An inflatable rubber sleeve hangs by its flat back from three threaded studs. I need the piece that lies on that back and presses it against a metal bar inside, so that air can't escape round the holes.

The sleeve is 30 mm wide with 4 mm corner radii, and its wall is 3 mm thick. From its middle, the M12 studs stand at +438, −72 and −372 mm, all on the centre line. An air fitting with a G1/8 thread, 9.7 mm across, goes through at −305. Each stud has a hexagonal shoulder, 22.2 mm across flats, that bears on your piece. So does the fitting's round shoulder, 14 mm across, with a sealing ring under it. The studs are set in thread sealant. The inner bar is 22.2 mm wide and tapped for studs and fitting.

To seal, the rubber must be squeezed by about a fifth. The air inside is at 1 bar, and each sleeve carries some 72 N of bottles. Sixteen per machine, 240 a year, in a damp hall.

One strip covers all four holes. The three studs and the air fitting all screw into the inner bar, and each squeezes the rubber round its own hole; the sealant and the fitting's ring stop air that creeps up the threads. The strip is laser-cut from 3 mm 6061 aluminium, which stands damp air bare; it needs no folding.

It is 22 mm wide, which is exactly the flat between the sleeve's corner radii. The strip therefore presses only where the inner bar lies behind the rubber, and doesn't bite into the corners.

It runs 20 mm past the outer studs, 850 mm in all, and its corners are rounded to 6 mm so that they don't cut the rubber. The stud holes are 12.5 mm and the air hole is 10 mm. The studs are tightened until the 3 mm wall has given 0.6 mm. The air fitting is 67 mm from the nearest stud, which is too far for that stud to help: on rubber of some 4 N/mm², so thin a strip presses for only about 60 mm each side of a stud. The fitting must therefore be tightened onto the strip until the wall has given 0.6 mm there too.

The part in OpenSCAD (millimetres):

```openscad
// Clamp strip. The studs and the air fitting draw it down, and each squeezes the sleeve's back against the inner bar round its own hole.

$fn = 96;

SHEET_T = 3.04;
HEAD_Y = -995;
CARRIER_YS = [-590, -1100, -1400];
STUD_OFFSET = 33;
STUD_HOLE = 12.5;
STUD_YS = [for (y = CARRIER_YS) y + STUD_OFFSET];
SLEEVE_W = 30;
SLEEVE_R = 4;
STEM_Y = -1300;

STUD_POINTS = [for (y = STUD_YS) [0, y - HEAD_Y]];
STEM_POINT = [0, STEM_Y - HEAD_Y];

eps = 0.01;

// Round holes through the sheet.
module pierce(d, points) {
    for (p = points)
        translate([p[0], p[1], -SHEET_T - eps])
            cylinder(d = d, h = SHEET_T + 2 * eps);
}

// A rectangle with corners rounded to r.
module field(x0, x1, y0, y1, r) {
    offset(r = r)
        offset(delta = -r)
            translate([x0, y0])
                square([x1 - x0, y1 - y0]);
}

difference() {
    translate([0, 0, -SHEET_T])
        linear_extrude(height = SHEET_T)
            field(SLEEVE_R - SLEEVE_W / 2, SLEEVE_W / 2 - SLEEVE_R,
                  min(STUD_YS) - HEAD_Y - 20, max(STUD_YS) - HEAD_Y + 20, 6);
    pierce(STUD_HOLE, STUD_POINTS);
    pierce(10, [STEM_POINT]);
}
```
